An encoder's body rides on a motor shaft by its own bearings, and something must stop it turning with the shaft. That is this part. It should be rigid against rotation, yet follow a few hundredths of shaft run-out sideways and 0.2 mm of heat growth along the axis.

All four fixing points lie in one plane. Two M3 posts on the motor's base stand at 0° and 180° on a 75 mm circle. Two M3 bosses on the encoder stand at 90° and 270° on a 60 mm circle. A 31 mm neck of the encoder ends at this plane, and a 17.5 mm shoulder turns through its middle. The housing round it is 89.7 mm wide inside.

The base is about 100 °C and the encoder would rather be cooler. The only steady load is bearing drag. We build 3,000 a year.

A flat spring can do this without joints or play. I cut it from 0.5 mm hard 301 strip, a stainless steel that is springy and conducts heat poorly. A laser suits this quantity and needs no tool.

A stiff middle plate hangs on four arms, each 1.2 mm wide and about 13.5 mm free. The two arms to the posts run one way, the two to the encoder run across them. Sideways movement bends one pair or the other. Rotation, however, pulls and pushes the arms along their length, where each has 190,000 x 0.6 / 13.5 = 8,400 N/mm.

Along the axis the arms bend through their thickness. If each pair takes 0.1 of the 0.2 mm, the stress is about 3 x 190,000 x 0.5 x 0.1 / 13.5² = 156 MPa, which is low for hard strip.

Each arm ends in a 7 mm eye with a 3.2 mm hole, and 1.5 mm slits part the eyes from the middle. The 36 mm centre hole clears the neck by 2.5 mm all round.

The part in CadQuery (millimetres):

```python
"""Encoder leaf. Stiff against turning; it gives to the shaft's run-out and to its growth with heat."""

import math
import cadquery as cq

POST_CIRCLE = 75
LEAF_T, LEAF_ARM_W, LEAF_ARM_L, LEAF_EYE, LEAF_SLIT, LEAF_ROOT, LEAF_BORE = 0.5, 1.2, 17, 7, 1.5, 4, 36
ENCODER_SCREW_CIRCLE = 60
BOARD_HOLE = 3.2


def polar(radius, angle):
    return radius * math.cos(math.radians(angle)), radius * math.sin(math.radians(angle))


def ring_of(circle, count, start=0):
    return [polar(circle / 2, start + 360 * k / count) for k in range(count)]


def rounded(corners, thickness):
    """A plate through (x, y, corner radius) points."""
    plate = cq.Workplane("XY").polyline([c[:2] for c in corners]).close().extrude(thickness)
    for radius in sorted({c[2] for c in corners} - {0}):
        plate = (
            plate.edges("|Z")
            .filter(lambda e: any(r == radius and math.hypot(e.Center().x - x, e.Center().y - y) < 1e-4 for x, y, r in corners))
            .fillet(radius)
        )
    return plate


def leaf_outline():
    """A stiff middle with four thin arms, as (x, y, corner radius): those along y end on the posts, those along x on the encoder."""
    a, b, w, e = POST_CIRCLE / 2, ENCODER_SCREW_CIRCLE / 2, LEAF_ARM_W / 2, LEAF_EYE / 2

    def arm(r):
        inner, root = r - e - LEAF_SLIT, LEAF_ARM_L + LEAF_ROOT
        return [(inner, LEAF_ARM_L, 1), (r - w, LEAF_ARM_L, 1), (r - w, e, 1), (r - e, e, 1.5), (r - e, -e, 1.5), (r + e, -e, 1.5), (r + e, e, 1.5), (r + w, e, 1), (r + w, root, 3)]

    half = [*arm(a), (a - e - LEAF_SLIT, b - e - LEAF_SLIT, 3), *[(-y, x, r) for x, y, r in arm(b)], (e + LEAF_SLIT - a, LEAF_ARM_L, 3)]
    return half + [(-x, -y, r) for x, y, r in half]


LEAF_HOLES = ring_of(POST_CIRCLE, 2) + ring_of(ENCODER_SCREW_CIRCLE, 2, 90)

leaf = (
    rounded(leaf_outline(), LEAF_T)
    .faces(">Z")
    .workplane(origin=(0, 0, 0))
    .hole(LEAF_BORE)
    .pushPoints(LEAF_HOLES)
    .hole(BOARD_HOLE)
)

result = leaf
```
